- Joins a spot welding gun to a robot's tool face, where their bolt patterns differ. Its own mass comes off the 120 kg that the robot may carry.
- Datum: the robot's face, ISO 9409-1-125-6-M10. It has an 80 mm pilot bore, 8 deep, and six M10 threads, 20 deep, on a 125 circle from 0°. A 10 mm dowel on that circle at 90° stands 14 proud.
- The gun's foot is 226 across, with a 79.96 mm spigot 5 high. Six 11 mm holes on a 200 circle lie at 60, 90, 120, 240, 270 and 300°. The foot is 20 thick there.
- Peak torque about the axis: 1,030 N m.
- A changed gun must come back to the same angle.
- Spatter and cooling water. 1,000 a year.

Mass decides the material. This disc, 240 across and 45 thick, weighs about 5 kg in 6061-T6 and would weigh 15 in steel. Nearly everything on it is round, so it is turned, then drilled, and one slot is milled.

A spigot of 79.96, 6 high, centres it on the robot, and an 80 recess, 6 deep, centres the gun. The dowel only has to set this part's angle on the robot. Its slot is 10.04 wide but 14 long toward the centre, so it can't fight the pilot. The gun's own angle needs a dowel too: its 11 mm holes alone leave about 0.3° each way, and it would have to be set again after each change. So a hole 12 deep, at 0° on the 200 circle, takes a 10 mm dowel, 24 long, that stands 14 proud. Each gun's foot needs a slot for it, 10.04 wide, 14 long toward the centre and 15 deep, which is asked of the gun's designer. Slot and spigot then leave about 0.02° each way. A foot without the slot would stand on the dowel, so the dowel goes in only once the guns have theirs. Until then a changed gun must be set again.

The robot's screws lie in counterbores 14 deep, below the gun's foot. The gun's six M10 threads are 22 deep, over twice their diameter, because aluminium threads are weaker.

The inner ring of screws works hardest. Friction for 1,030 N m needs 27.5 kN each, or about 260 MPa under bare heads. That is close to the alloy's yield, and a torque wrench can't hold the force between the two. To be sure of 27.5 kN it must aim at 35, give or take a fifth, and that would put 330 MPa under bare heads. So the six counterbores are 22 across, and take hardened M10 washers, 20 across and 2 thick. Then 35 kN gives 160 MPa, the most that the wrench may reach, 42 kN, gives 190, and the heads lie 2 below the gun's foot.

The model, in build123d:

```python
"""Gun adapter. z = 0 is the robot's face, and z points to the gun.

The table of blanks is shared with other turned parts of the robot. Their sizes, and the notes on them, don't touch this part.
"""

import math
from functools import cache
from build123d import *

FORE = 1300
HAND = 240
LEAD = 0.8
EDGE = 0.5
TIGHT, SEAT_FIT, RING_FIT = 0.04, 0.02, 0.01  # fits of a pressed pin or bush, a bearing ring and a small one
EASY, EASY_LARGE, FREE_FIT = 0.04, 0.12, 0.3  # a spigot is so much under size
SHORT = 0.5  # a pin ends so far inside the stack that its end screw clamps
PITCH = {3: 0.5, 4: 0.7, 5: 0.8, 6: 1, 8: 1.25, 10: 1.5, 12: 1.75, 16: 2, 20: 2.5}
CLEAR = {3: 3.4, 4: 4.5, 5: 5.5, 6: 6.6, 8: 9, 10: 11, 12: 14, 16: 17.5, 20: 22}
BIG_KEY = (10, 8, 40, 5)
KEY = (6, 6, 18, 3.5)
ELBOW_BEARING = (60, 110, 23.75)
ROD_BEARING = (40, 68, 19)
TAPERS = {ELBOW_BEARING: ("30212", 22, 19), ROD_BEARING: ("32008", 19, 14.5)}  # ISO 355: number, width of the cone and of the cup
MIDDLE_BEARING = (35, 62, 14)
MITRE_BEARING = (35, 55, 10)
WRIST_BEARING, IDLER_BEARING, HEAD_BEARING = (20, 42, 12), (20, 42, 16), (120, 150, 16)
ELBOW_SEAL = (70, 90, 10)
ROD_BUSH = (25, 32, 25)
ELBOW_SHIM, ROD_SHIM, SHIELD_T = (90, 110, 0.5), (40, 50, 1), 0.3  # DIN 988; the elbow's are picked to preload its rollers, the rod's back the shields
MITRE_SHIM = (35, 45, 1.5)  # DIN 988; it and the front thrust washer are picked to set the two mitre pairs' mesh
CUP_D, CUP_L, CUP_WALL, CUP_FLOOR = 46, 90, 2.6, 6
SHEET = 2
J1_SEAT = 295
J1_MODULE = 3
J1_WHEEL = 72
J1_PINION = 24
J1_GEAR_W = 22
J1_GEAR_BORE = 102
CABLE_TUBE = (90, 82, 277, 520)
TUBE_FLANGE = (122, 5)
TUBE_RELIEF = 0.5  # the tube seats on its flange alone, and its spigot ends so far above the floor of the base's bore
MAIN_MOTOR = dict(flange=176, thick=20, pilot=114.3, circle=200, screw=12, body=176, long=265, cap=50, shaft=35, shoulder=6, tip=10, key=BIG_KEY,
                  plugs=("Motor plug", "Main plug"))
WRIST_MOTOR = dict(flange=130, thick=12, pilot=110, circle=145, screw=8, body=126, long=215, cap=40, shaft=22, shoulder=17, tip=6, key=KEY,
                   plugs=("Motor plug", "Motor plug"))
SHAFT_L = 60
FORK_OUT = 206
ELBOW_SEAT = 166
ELBOW_CAP = 180
ELBOW_CAP_T = 14
ROD_JOURNAL, ROD_SHOULDER, CRANK_COLLAR, CRANK_STEP, CRANK_FILLET = 48, 48, (64, 9), 14, 3
PIN_D, PIN_SHANK, PIN_COLLAR, PIN_STEP, PIN_JOURNAL, PIN_SHOULDER = 30, 30, 60, 16, 44, 38
CRANK_SHANK = (50, 52)
ROD_SEAT = ROD_JOURNAL / 2 - ROD_SHIM[2] - SHIELD_T - ROD_BEARING[2]
CONE_SPACER = (ROD_BEARING[0] + FREE_FIT, 46, 0.3)  # bore, outside, broken edge
CAN_D, CAN_WALL, CAN_TOP, CAN_END, CAN_LID = 180, 6, -58, -508, 25
CAN_THREAD = 170
EYE_FOOT = 52
EYE_THREAD = 30
INNER_SPRING = dict(wire=11, outer=132, active_coils=10, free_length=510)
SPRING_SPIGOT = INNER_SPRING["outer"] - 2 * INNER_SPRING["wire"] - 2
BALANCER_ROD, ROD_TOP, PISTON_T = 388, 39, 14  # the rod between its shoulders, and above them
BUSH_SEAT = CAN_END + 10
CAN_ROUND = 4
HOUSE_HALF = 138
HOUSE_BACK = -91
HOUSE_INNER = -5
LID_SEAT = 7
WRIST_MODULE, WRIST_WHEEL, WRIST_PINION, WHEEL_W, PINION_L = 2, 100, 50, 18, 44
J4_CARRIER = (160, 832, 915)
OUTER_SHAFT = (50, 40, -65, 890)
MIDDLE_SHAFT = (35, 27.4, -112, 988)
MIDDLE_SEAT = J4_CARRIER[2] - LID_SEAT  # the front of the middle shaft's ball bearing; a shoulder and a circlip hold it in the carrier
SLEEVE_D = 65
SLEEVE_SPIGOT = 4
SLEEVE_FLANGE = (90, 6)
WRIST_OUT = 130
CROSS_X = -270
SIDE_MODULE, SIDE_TEETH, IDLER_TEETH, SIDE_GEAR = 3, 33, 57, (124, 136, 152)  # hub, teeth from, to
MITRE_BACK = 68
IDLER_SEAT, IDLER_HUB, IDLER_HUB_D, IDLER_SHOULDER = 20, 133, 56, 2
IDLER_CLIP = IDLER_HUB + IDLER_BEARING[2]
CLIP_LAND = 6
CARTRIDGE_D = 84
CARTRIDGE_SEAT = 84
CROSS_START = 24
HEAD_D = 140
HEAD_BORE = 78
HEAD_CAP_T = 14
J6_CARRIER = (112, 142, 208)
FLANGE_D, FLANGE_BOLTS, FLANGE_PILOT, FLANGE_DOWEL = 160, (62.5, 6), 80, 10  # ISO 9409-1-125-6-M10
FLANGE_BACK = 204
DOWEL_SLOT = (FLANGE_DOWEL + EASY, 14, 15)  # width, length, depth
ADAPTER_D, ADAPTER_T, GUN_BOLTS, GUN_PILOT = 240, 45, (100, (60, 90, 120, 240, 270, 300)), 80
FLIP = Rot(180, 0, 0)


def ring(radius, count, z=0, start=0):
    """Places round a circle: evenly spaced, or at the listed angles."""
    angles = count if isinstance(count, tuple) else [start + 360 * k / count for k in range(count)]
    return [Rot(0, 0, a) * Pos(radius, 0, z) for a in angles]


def outline(points, grow=0):
    """A face through anticlockwise corners (x, y, radius), larger all round by grow."""
    spots, arcs = [Vector(*p[:2]) for p in points], []
    for k, p in enumerate(points):
        u, v = (spots[k] - spots[k - 1]).normalized(), (spots[(k + 1) % len(spots)] - spots[k]).normalized()
        turn = math.atan2(u.cross(v).Z, u.dot(v))
        out = Vector((u + v).Y, -(u + v).X).normalized()
        at, hand = spots[k] + out * (grow / math.cos(turn / 2)), math.copysign(1, turn)
        r = max(p[2] + hand * grow, 2) if len(p) > 2 else 0
        back = r * math.tan(abs(turn) / 2)
        arcs.append((at - u * back, at - out * (hand * r * (1 / math.cos(turn / 2) - 1)), at + v * back))
    edges = []
    for before, arc in zip(arcs[-1:] + arcs, arcs):
        if (arc[0] - before[2]).length > 1e-5:
            edges.append(Edge.make_line(before[2], arc[0]))
        if (arc[2] - arc[0]).length > 1e-5:
            edges.append(Edge.make_three_point_arc(*arc))
    return Face(Wire(edges))


def oblong(x, y, w, h, r):
    return [(x + i * w / 2, y + j * h / 2, r) for i, j in ((-1, -1), (1, -1), (1, 1), (-1, 1))]


def stepped(start, outside, inside=(), edge=EDGE):
    """Half section of a turned piece from z = start. Each step is (diameter, up to z); edges are broken."""
    def run(steps):
        return [Vector(d / 2, z) for (d, to), since in zip(steps, [start] + [s[1] for s in steps]) for z in (since, to)]
    loop, points = run(outside) + run(inside or [(0, outside[-1][1])])[::-1], []
    for a, b, c in zip(loop[-1:] + loop, loop, loop[1:] + loop[:1]):
        size = min(edge, (b - a).length / 2.5, (c - b).length / 2.5)
        broken = edge and b.X > 0 and (b - a).cross(c - b).Z > 0
        points += [b + (a - b).normalized() * size, b + (c - b).normalized() * size] if broken else [b]
    return Plane.XZ * Face(Wire.make_polygon(points))


def half_section(*points):
    return Plane.XZ * Face(Wire.make_polygon(points))


def tapped(d, depth):
    """A blind thread with its tap drill three pitches deeper."""
    r, core, end = d / 2, (d - PITCH[d]) / 2, -depth - 3 * PITCH[d]
    add(Solid.revolve(half_section((0, end), (core, end), (core, -depth), (r, -depth), (r, 0), (0, 0)), 360, Axis.Z), mode=Mode.SUBTRACT)


def sunk(d, grip, above, washer=False):
    """A clearance hole under a cap screw's seat, and the head's counterbore over it."""
    r, head = CLEAR[d] / 2, (1 if washer else 0.75) * d + 1
    add(Solid.revolve(half_section((0, -grip), (r, -grip), (r, 0), (head, 0), (head, above), (0, above)), 360, Axis.Z), mode=Mode.SUBTRACT)


def dowel_slot(size=DOWEL_SLOT):
    """A pilot or another dowel centres the piece and this dowel only clocks it, so it has room along the radius, x."""
    wide, long, deep = size
    slot = oblong(0, 0, long, wide, wide / 2)
    add(Solid.extrude(outline(slot), (0, 0, -deep)), mode=Mode.SUBTRACT)
    add(Solid.extrude_taper(-outline(slot, EDGE), (0, 0, -2 * EDGE), 45), mode=Mode.SUBTRACT)


def housed(bearing):
    """The seat of an outer ring."""
    return bearing[1] - SEAT_FIT


ELBOW_PIN_END, MITRE_SEAT = ELBOW_SEAT + TAPERS[ELBOW_BEARING][1] - SHORT, FORE + CROSS_X - MITRE_BACK - MITRE_SHIM[2]
SPACER_END = MITRE_SEAT - MITRE_BEARING[2]


@cache
def blank(piece):
    """Half sections of the turned pieces, as they leave the lathe."""
    tip = lambda module, teeth: module * (teeth + 2)
    hub, teeth_from, teeth_to = SIDE_GEAR
    shaft, outer, wide = WRIST_BEARING
    race, journal = housed(WRIST_BEARING), [(PIN_COLLAR, PIN_STEP - 4), (PIN_SHOULDER, PIN_STEP), (PIN_D - SEAT_FIT, PIN_STEP + PIN_JOURNAL)]
    tail, cone = HOUSE_HALF - SHEET, ELBOW_SEAT + ELBOW_BEARING[2]
    can_bore, relief, bush_end = CAN_D - 2 * CAN_WALL, 20 - 3.6, BUSH_SEAT + ROD_BUSH[2]
    rod, (collar, collar_t) = ROD_BEARING[0] - SEAT_FIT, CRANK_COLLAR
    section = stepped(*{
        "cable tube": (CABLE_TUBE[2] + TUBE_RELIEF, [(CABLE_TUBE[0] - EASY_LARGE, J1_SEAT), (TUBE_FLANGE[0], J1_SEAT + TUBE_FLANGE[1]), (CABLE_TUBE[0], CABLE_TUBE[3])], [(CABLE_TUBE[1], CABLE_TUBE[3])], LEAD),
        "crush cup": (0, [(CUP_D, CUP_L)], [(0, CUP_FLOOR), (CUP_D - 2 * CUP_WALL, CUP_L)]),
        "centre gear": (-4, [(J1_GEAR_BORE - EASY, 0), (tip(J1_MODULE, J1_WHEEL), J1_GEAR_W)], [(CABLE_TUBE[0] + 4, J1_GEAR_W)]),
        "j1 pinion": (-SHAFT_L - 0.5, [(tip(J1_MODULE, J1_PINION), -34), (56, -MAIN_MOTOR["shoulder"])], [(MAIN_MOTOR["shaft"], -MAIN_MOTOR["shoulder"])]),
        "wrist pinion": (0, [(tip(WRIST_MODULE, WRIST_PINION), WHEEL_W + 2), (40, PINION_L)], [(WRIST_MOTOR["shaft"], PINION_L)]),
        "j4 wheel": (OUTER_SHAFT[2] + 2, [(tip(WRIST_MODULE, WRIST_WHEEL), OUTER_SHAFT[2] + 2 + WHEEL_W), (70, HOUSE_INNER - 3), (59, HOUSE_INNER)], [(OUTER_SHAFT[0] - TIGHT, HOUSE_INNER)]),
        "j5 wheel": (HOUSE_BACK - LID_SEAT, [(43, HOUSE_BACK - 3), (56, HOUSE_BACK + 4), (tip(WRIST_MODULE, WRIST_WHEEL), HOUSE_BACK + 4 + WHEEL_W)], [(MIDDLE_SHAFT[0] - TIGHT, HOUSE_BACK + 4 + WHEEL_W)]),
        "side gear": (hub, [(32, teeth_from), (tip(SIDE_MODULE, SIDE_TEETH), teeth_to)], [(shaft, teeth_to)]),
        "idler": (IDLER_HUB - IDLER_SHOULDER, [(IDLER_HUB_D, teeth_from), (tip(SIDE_MODULE, IDLER_TEETH), teeth_to), (IDLER_HUB_D, IDLER_CLIP + CLIP_LAND)],
                  [(outer - 5, IDLER_HUB), (race, IDLER_CLIP + CLIP_LAND)]),
        "idler pin": (WRIST_OUT - IDLER_SEAT + 1, [(shaft + SEAT_FIT, WRIST_OUT), (26, IDLER_HUB), (shaft - RING_FIT, IDLER_HUB + IDLER_BEARING[2] - 0.5)]),
        "cross shaft": (CROSS_START, [(shaft + RING_FIT, MITRE_BACK + wide), (25, hub - wide), (shaft - RING_FIT, teeth_to - 0.5)]),
        "cartridge": (MITRE_BACK, [(CARTRIDGE_D - EASY, CARTRIDGE_SEAT), (HEAD_BEARING[0] + SEAT_FIT, hub)], [(race, MITRE_BACK + wide), (outer - 5, hub - wide), (race, hub)]),
        "mitre spacer": (MIDDLE_SEAT, [(42, SPACER_END)], [(MIDDLE_SHAFT[0] + EASY_LARGE, SPACER_END)]),
        "bearing sleeve": (J4_CARRIER[2] - SLEEVE_SPIGOT, [(housed(MIDDLE_BEARING) - SEAT_FIT, J4_CARRIER[2]), (SLEEVE_FLANGE[0], J4_CARRIER[2] + SLEEVE_FLANGE[1]), (SLEEVE_D, MITRE_SEAT)],
                           [(housed(MITRE_BEARING), MITRE_SEAT)]),
        "elbow pin": (-ELBOW_PIN_END, [(ELBOW_BEARING[0] - SEAT_FIT, ELBOW_PIN_END)], (), LEAD),
        "elbow spacer": (tail, [(ELBOW_SEAL[0], ELBOW_SEAT)], [(ELBOW_BEARING[0] + SEAT_FIT, ELBOW_SEAT)], LEAD),
        "elbow cap": (cone + ELBOW_SHIM[2], [(ELBOW_BEARING[1] - FREE_FIT, FORK_OUT), (ELBOW_CAP, FORK_OUT + ELBOW_CAP_T)], [(ELBOW_BEARING[1] - 14, FORK_OUT + 4), (0, FORK_OUT + ELBOW_CAP_T)], LEAD),
        "tail pin": (-tail, [(ROD_SHOULDER - EASY, -ROD_JOURNAL / 2), (rod, tail - SHORT)]),
        "tail sleeve": (ROD_JOURNAL / 2, [(ROD_SHOULDER - EASY, tail)], [(ROD_BEARING[0], tail)]),
        "cone spacer": (-ROD_SEAT, [(CONE_SPACER[1], ROD_SEAT)], [(CONE_SPACER[0], ROD_SEAT)], CONE_SPACER[2]),
        "pivot pin": (-PIN_SHANK, [(PIN_D - EASY, 0), *journal]),
        "crank pin": (-CRANK_SHANK[1], [(CRANK_SHANK[0] + TIGHT, 0), (collar, collar_t), (rod, CRANK_STEP + ROD_JOURNAL - SHORT)]),
        "fillet ring": (collar_t, [(ROD_SHIM[1] + 6, CRANK_STEP)], [(ROD_BEARING[0] + 2 * CRANK_FILLET, collar_t + CRANK_FILLET), (ROD_BEARING[0] + EASY_LARGE, CRANK_STEP)]),
        "can": (CAN_END + 8, [(CAN_D, CAN_TOP - 8)], [(can_bore, CAN_TOP - 8)]),
        "can bottom": (CAN_END, [(CAN_D, CAN_END + 8), (can_bore - 0.5, CAN_END + 18), (SPRING_SPIGOT, CAN_END + 24), (60, bush_end)], [(ROD_BUSH[0] + 2, BUSH_SEAT), (ROD_BUSH[1], bush_end)]),
        "can head": (CAN_TOP - CAN_LID, [(CAN_THREAD, CAN_TOP - 12), (CAN_THREAD - 3, CAN_TOP - 8), (CAN_D, CAN_TOP), (40, -EYE_FOOT)]),
        "piston": (0, [(SPRING_SPIGOT, 4), (can_bore - 0.8, PISTON_T)], [(20.5, PISTON_T)]),
        "balancer rod": (-EYE_THREAD, [(20, -5), (relief, 0), (ROD_BUSH[0], BALANCER_ROD), (relief, BALANCER_ROD + 5), (20, BALANCER_ROD + ROD_TOP)]),
        "head cap": (-5, [(HEAD_BORE + 8 - EASY, 0), (HEAD_D + 4, HEAD_CAP_T)], (), LEAD),
        "tool flange": (FLANGE_BACK, [(FLANGE_D, HAND)], [(J6_CARRIER[0], J6_CARRIER[2]), (40, HAND - 8), (FLANGE_PILOT, HAND)], LEAD),
        "gun adapter": (-6, [(FLANGE_PILOT - EASY, 0), (ADAPTER_D, ADAPTER_T)], [(40, ADAPTER_T - 6), (GUN_PILOT, ADAPTER_T)], LEAD),
    }[piece])
    if piece == "can bottom":
        return (section & Plane.XZ * outline([(0, CAN_END), (CAN_D / 2, CAN_END, CAN_ROUND), (CAN_D / 2, CAN_TOP), (0, CAN_TOP)])).face()
    return section.fillet_2d(CRANK_FILLET, section.vertices().sort_by_distance((rod / 2, 0, collar_t))[:1]) if piece == "crank pin" else section


with BuildPart() as adapter:
    revolve(blank("gun adapter"))
    with Locations(ring(*FLANGE_BOLTS, ADAPTER_T - 14)):
        sunk(10, ADAPTER_T, 14, washer=True)  # hardened, 20 across and 2 thick
    with Locations(ring(*GUN_BOLTS, ADAPTER_T)):
        tapped(10, 22)
    with Locations((GUN_BOLTS[0], 0, ADAPTER_T)):  # for the dowel that sets the gun's angle
        Cylinder(FLANGE_DOWEL / 2, 12, align=(Align.CENTER, Align.CENTER, Align.MAX), mode=Mode.SUBTRACT)
    with Locations(Rot(0, 0, 90) * Pos(FLANGE_BOLTS[0], 0) * FLIP):
        dowel_slot()

result = adapter.part
```
